This box keeps dust and hands off the air valves of a lifting arm. Datum is the middle of its back, x across, y up, depth from the back. Four M8 screws at x = ±95, y = −167 and 83 clamp it, together with a 320 × 400 mm valve plate on spacers, to solid bars; the bars carry the valves' weight. The valve plate's middle is at y = 13. Valves and tubes need 155 mm of depth. A main hose enters at the centre through a 40 mm grommet. The top takes an M50 connector (x 100, depth 120). The floor takes two 40 mm grommets (10/105, 75/135) and two M30 regulators (−125/80, −55/80). Two M10 gauges go in the +x side (y −170 and −100, depth 135). A slip-over cover is held by four 4.2 mm tapping screws at x = ±110, depth 172, top and bottom. 100 a year.

Since the screws clamp the valve plate through to the bars, the box only encloses. Thin sheet will do: 1.5 mm DC01, laser-cut with every hole in the flat, then folded into a pan.

The valve plate asks for 320 × 400 mm. I make the pan 360 × 490, which leaves room beside the plate for tubes and below the valves for the regulators. These stand on the floor, 75 mm high, in front of the plate's lower edge, as only 56 mm is free under it. The depth is 180 mm: 155 for valves and tubes, and the rest so the cover's screws, at 172, stay in front of them. The corners are left open at the bends, so nothing needs welding. But that alone would leave a slit 2.3 mm wide down each of the four corners, over the whole depth, and dust would get in there. So after painting, each corner gets a bead of elastic sealant down its inside, from the back to the rim. What comes through the slit is wiped flush outside, so that the cover still slips over. Holes are sized to what passes them, such as 50.5 for the connector and 30.5 for the regulators. The cover's screws cut their own thread in 3.3 mm holes. Paint protects the sheet.

The part in FreeCAD (millimetres):

```python
"""Cabinet."""

import math

import FreeCAD as App
import Part
from FreeCAD import Vector

T2 = 1.52
CLEAR = {4: 4.5, 5: 5.5, 6: 6.6, 8: 9, 10: 11, 12: 13.5, 16: 17.5, 20: 22}
HOSE_HOLE_Z = 2117
CARRIER_SCREW_AT = 95
CARRIER_ZS = (1950, 2200)
CABINET_W = 360
CABINET_H = 490
CABINET_DEPTH = 180
CABINET_Z = 2117
CABINET_R = 1.6
LID_SCREW_AT = 110
LID_SCREW_DEPTH = 172
LID_PILOT = 3.3
GAUGE_HOLE = 10.5
REGULATORS_AT = [(-125, 80), (-55, 80)]
GAUGES_AT = [(-170, 135), (-100, 135)]
CONNECTOR_AT = (100, 120)
CONNECTOR_THREAD = (50, 1.5)
FLOOR_HOLES_AT = [(10, 105), (75, 135)]
GROMMET_D = 40
SIDES = (1, -1)


def bore(point, way, d, depth):
    """A plain hole's cylinder, from point along way."""
    return Part.makeCylinder(d / 2, depth, Vector(*point), Vector(*way))


CABINET_SCREWS = [(s * CARRIER_SCREW_AT, z - CABINET_Z) for z in CARRIER_ZS for s in SIDES]
CABINET_HOSE = (0, HOSE_HOLE_Z - CABINET_Z)


def channel(long, short, depth):
    """A bent sheet channel along y that is open toward +z."""
    bend = CABINET_R + T2
    outer, inner = long / 2, long / 2 - T2
    flat = outer - bend
    reach = short / 2 - bend

    def at(x, z):
        return Vector(x, -reach, z)

    def line(a, b):
        return Part.LineSegment(at(*a), at(*b)).toShape()

    def corner(a, b, side, r):
        k = r * math.sqrt(0.5)
        return Part.Arc(at(*a), at(side * (flat + k), bend - k), at(*b)).toShape()

    wire = Part.Wire([
        line((-outer, depth), (-outer, bend)),
        corner((-outer, bend), (-flat, 0), -1, bend),
        line((-flat, 0), (flat, 0)),
        corner((flat, 0), (outer, bend), 1, bend),
        line((outer, bend), (outer, depth)),
        line((outer, depth), (inner, depth)),
        line((inner, depth), (inner, bend)),
        corner((inner, bend), (flat, T2), 1, CABINET_R),
        line((flat, T2), (-flat, T2)),
        corner((-flat, T2), (-inner, bend), -1, CABINET_R),
        line((-inner, bend), (-inner, depth)),
        line((-inner, depth), (-outer, depth)),
    ])
    return Part.Face(wire).extrude(Vector(0, 2 * reach, 0))


def pan(width, height, depth):
    """A sheet pan that is open toward +z, with the corners left open for the bends."""
    sides = channel(width, height, depth)
    ends = channel(height, width, depth).rotated(Vector(0, 0, 0), Vector(0, 0, 1), 90)
    return sides.fuse(ends).removeSplitter()


CABINET_TOP_HOLES = [(*CONNECTOR_AT, CONNECTOR_THREAD[0] + 0.5)]
CABINET_FLOOR_HOLES = [*[(*p, GROMMET_D) for p in FLOOR_HOLES_AT], *[(*p, 30.5) for p in REGULATORS_AT]]

# After painting, a bead of elastic sealant inside closes each open corner, from the back to the rim
box = pan(CABINET_W, CABINET_H, CABINET_DEPTH)
holes_cut = [bore((x, y, -1), (0, 0, 1), CLEAR[8], 4) for x, y in CABINET_SCREWS]
holes_cut.append(bore((*CABINET_HOSE, -1), (0, 0, 1), GROMMET_D, 4))
for side, holes in ((1, CABINET_TOP_HOLES), (-1, CABINET_FLOOR_HOLES)):
    for x, z, d in holes + [(s * LID_SCREW_AT, LID_SCREW_DEPTH, LID_PILOT) for s in SIDES]:
        holes_cut.append(bore((x, side * (CABINET_H / 2 + 1), z), (0, -side, 0), d, 4))
for y, z in GAUGES_AT:
    holes_cut.append(bore((CABINET_W / 2 + 1, y, z), (-1, 0, 0), GAUGE_HOLE, 4))

result = box.cut(holes_cut)
Part.show(result)
```
